We need the link that carries a crank's angle to the upper arm of a handling robot. Its two pivots are 950 mm apart and parallel. In each sits a spherical roller bearing, 90 outside and 23 wide, centred on the link's middle plane, with a 45 x 90 x 10 shaft seal on either side of it. An adapter sleeve holds the bearing on its shaft; the sleeve's threaded end, with its nut, stands 13 mm out of the bearing on the left. The link pushes and pulls with up to 44 kN and rocks 65° either way from square.

The crank's cheeks start 39 mm from the middle plane, the upper arm's 45 mm. When the arms fold, the lower arm's back comes to 66 mm from the line between the pivots beside the eyes, and to 56 mm beside the bar between them. The bearings are greased once and work in welding dust. Each bearing must be held both ways along its pivot. Make 1,500 a year.

A push-pull link with two bearing eyes is a simple casting: ductile iron, poured flat with a core in each eye. The thickness is 70, which leaves 4 mm to the crank's cheeks and room for the sleeve's nut and both seals outside the bearing.

The eyes have a 58 radius, inside the 66 allowed. That leaves 13 mm of wall beside the 90 bore. Both walls together have about 1,800 mm², so 44 kN gives 24 MPa there before notch effects. Between the eyes the bar narrows to 72 wide, which clears the lower arm's back by 20, with long blends of 400 radius.

Each bearing goes in from the left against a shoulder of 80 bore, and a snap ring in a 93.5 groove holds it. The right-hand seal has its own short 90 bore. Four 6.8 holes through the bar take the screws that hold it down while it is bored, so both eyes are cut without clamps in the way.

The part in build123d (millimetres):

```python
"""Parallel bar."""

import math
from functools import cache
from typing import NamedTuple
from build123d import *

FRONT = (1, 0, 0)
BACK = (-1, 0, 0)
LEFT = (0, 1, 0)
RIGHT = (0, -1, 0)
UP = (0, 0, 1)
SIDES = (1, -1)  # left, right
PITCH = {4: 0.7, 5: 0.8, 6: 1, 8: 1.25, 10: 1.5, 12: 1.75, 16: 2, 20: 2.5, 30: 3.5, 36: 2}


class Seat(NamedTuple):
    """A round machined face or bore. Its floor lies at `at`, whose z points out of the metal."""
    at: Location
    d: float
    height: float
    cored: float = 0  # the opening that is there before
    boss: float = 0  # a spigot that is left standing
    fit: bool = False  # finished to size, with a lead-in
    island: float = 0  # the middle that the cutter stays out of


class Flat(NamedTuple):
    """A milled plane face."""
    at: Location
    length: float
    width: float


class Groove(NamedTuple):
    """A snap ring's groove in a bore."""
    at: Location
    d: float
    width: float


class Keyway(NamedTuple):
    """A round-ended slot for a parallel key, DIN 6885 A. Its floor lies at `at`, whose x runs along it."""
    at: Location
    length: float
    width: float
    depth: float
    height: float  # of the key


class Holes(NamedTuple):
    """A pattern of holes in the face at `at`, whose z points out of the metal."""
    at: Location
    points: list
    d: float
    depth: float
    thread: float = 0  # tapped length
    sink: tuple = ()  # counterbore: diameter, depth
    reamed: bool = False
    fine: float = 0  # the pitch of a fine thread
    eased: bool = False  # it stays open, so its mouth is countersunk

    def places(self, lift=0.0):
        return [self.at * Pos(x, y, lift) for x, y in self.points]

    @property
    def pitch(self):
        return self.fine or PITCH[self.d]

    @property
    def drill(self):
        return round(self.d - self.pitch + 0.01, 1) if self.thread else self.d

    @property
    def point(self):
        return 0 if self.thread and self.drill > 30 else self.drill / 2 / math.tan(math.radians(59))


class Spots(NamedTuple):
    """Spot faces for screw heads. They lie at `at`, under the cast skin, and its z points out of the metal."""
    at: Location
    points: list
    d: float
    hole: float = 0  # through which the cutter comes from behind

    def places(self):
        return [self.at * Pos(x, y) for x, y in self.points]


class Bearing(NamedTuple):
    name: str
    kind: str
    bore: float
    outer: float
    width: float
    grams: float
    inner_share: float = 0.5  # of the mass

    @property
    def journal(self):
        """Within m6, or toward the top of k6 for the small bearings."""
        return self.bore + (0.02 if self.bore > 20 else 0.012)

    @property
    def seat(self):
        """N7."""
        return self.outer - 0.02


def on(x, y, z, way=UP):
    """A place whose z points along `way`."""
    return Plane((x, y, z), x_dir=LEFT if way in (FRONT, BACK) else FRONT, z_dir=way).location


def flank(side, x, y, z):
    """A place on the left or right flank, facing outward."""
    return on(x, side * y, z, (0, side, 0))


def corners_of(length, width):
    return [(i * length / 2, j * width / 2) for i, j in ((1, 1), (-1, 1), (-1, -1), (1, -1))]


def outline(at, corners, inset=0.0):
    """A sketch through corners (x, y) or (x, y, radius)."""
    with BuildSketch(Plane(at)) as sketch:
        area = sum(a[0] * b[1] - a[1] * b[0] for a, b in zip(corners, corners[1:] + corners[:1]))
        Polygon(*[c[:2] for c in (corners if area > 0 else corners[::-1])], align=None)
        for x, y, radius in (c for c in corners if len(c) > 2):
            fillet(sketch.vertices().sort_by_distance((x, y, 0))[0], radius)
        if inset:
            offset(amount=-inset, kind=Kind.INTERSECTION)
    return sketch.sketch


LOWER_ARM = 950
STOCK, SPOT = 3, 2  # machining allowance on castings, and that of their spot faces
LEAD_IN, RIM_BREAK = 0.8, 0.5
BAR_BEARING = Bearing("Bar bearing", "spherical roller bearing 22210 K", 50, 90, 23, 600)
BAR_EYE_R = 58
BAR_HALF = 35
BAR_WAIST = 36
BAR = {"holding holes": Holes(on(0, BAR_HALF, LOWER_ARM / 2, LEFT), corners_of(36, LOWER_ARM - 150), 6.8, 2 * BAR_HALF)}
for z, end in ((0, "lower"), (LOWER_ARM, "upper")):
    BAR |= {
        f"left {end} bore": Seat(on(0, -BAR_BEARING.width / 2, z, LEFT), BAR_BEARING.seat, BAR_HALF + BAR_BEARING.width / 2, cored=80, fit=True),
        f"left {end} groove": Groove(on(0, BAR_BEARING.width / 2, z, LEFT), 93.5, 3.15),
        f"right {end} bore": Seat(flank(-1, 0, BAR_HALF - 10, z), BAR_BEARING.seat, 10, cored=80, fit=True),
    }
CUT = Mode.SUBTRACT


def side_view(y):
    """The place of an outline given as (x, z); its z points to the right."""
    return on(0, y, 0, RIGHT)


def block(sketch, amount, edge=0.0, taper=0.0):
    """An extrusion whose far edges are rounded."""
    with BuildPart() as part:
        extrude(sketch, amount, taper=taper)
        if edge:
            way = sketch.faces()[0].normal_at() * amount
            fillet(part.faces().sort_by(Axis((0, 0, 0), way))[-1].edges(), edge)
    return part.part


def web(corners, y0, y1, edge=0.0, taper=0.0, inset=0.0):
    """An outline (x, z) drawn across from y0 to y1."""
    return block(outline(side_view(y0), corners, inset), y0 - y1, edge, taper)


def spun(points):
    """A solid of revolution about z through corners (r, z) or (r, z, radius)."""
    with BuildPart() as part:
        revolve(outline(side_view(0), points), Axis.Z)
    return part.part


def drum(at, d, z0, z1, bore=0.0, edge=0.0, taper=0.0):
    """A cylinder or ring from z0 to z1, which narrows and is rounded toward z1."""
    lean = abs(z1 - z0) * math.tan(math.radians(taper))
    tip = (d / 2 - lean, z1, edge) if edge else (d / 2 - lean, z1)
    return spun([(bore / 2, z0), (d / 2, z0), tip, (bore / 2 + lean if bore else 0, z1)]).moved(at)


def cutter(cut):
    """The room that one machined feature takes away."""
    if isinstance(cut, Flat):
        return block(outline(Pos(), corners_of(cut.length, cut.width)), STOCK + 1)
    if isinstance(cut, Groove):
        return drum(Pos(), cut.d, 0, cut.width)
    if isinstance(cut, Keyway):
        return make_key(cut)
    if isinstance(cut, Spots):
        return drum(Pos(), cut.d, 0, 2 * SPOT)
    r = cut.d / 2
    if isinstance(cut, Seat):
        inner, top = (cut.boss or cut.island) / 2, cut.height
        if cut.fit and cut.boss:
            return spun([(inner, 0), (r, 0), (r, top + 0.2), (inner - LEAD_IN - 0.2, top + 0.2), (inner, top - LEAD_IN)])
        mouth = [(r, top - LEAD_IN), (r + LEAD_IN + 0.2, top + 0.2)] if cut.fit else [(r, top + 0.2)]
        return spun([(inner, 0), (r, 0), *mouth, (inner, top + 0.2)])
    mouth = [(cut.sink[0] / 2, 1), (cut.sink[0] / 2, -cut.sink[1]), (r, -cut.sink[1])] if cut.sink else [(r, 1)]
    if cut.eased:
        mouth = [(r + RIM_BREAK + 1, 1), (r, -RIM_BREAK)]
    thread = [(r, -cut.thread), (cut.drill / 2, -cut.thread)] if cut.thread else []
    return spun([(0, 1), *mouth, *thread, (cut.drill / 2, -cut.depth), (0, -cut.depth - cut.point)])


def machine(*cuts):
    """Takes seats, faces, grooves and holes out of the part that is being built."""
    for cut in cuts:
        tool = cutter(cut)
        with Locations(*(cut.places() if isinstance(cut, (Holes, Spots)) else [cut.at])):
            add(tool, mode=CUT)


@cache
def parallel_bar_casting():
    r, top = BAR_EYE_R, LOWER_ARM
    edge = [(r + 9, -r, r - 1), (BAR_WAIST, 150, 400), (BAR_WAIST, top - 150, 400), (r + 9, top + r, r - 1)]
    with BuildPart() as part:
        for side in SIDES:
            add(web(edge + [(-x, z, radius) for x, z, radius in edge[::-1]], 0, side * BAR_HALF, 7, 2))
        for z in (0, top):
            add(drum(on(0, 0, z, LEFT), 80, -40, 40), mode=CUT)
    return part.part


def make_key(keyway):
    with BuildPart() as part:
        with BuildSketch():
            SlotOverall(keyway.length, keyway.width)
        extrude(amount=keyway.height)
    return part.part


blank = parallel_bar_casting()
cuts = BAR

with BuildPart() as part:
    add(blank)
    machine(*cuts.values())

result = part.part
```
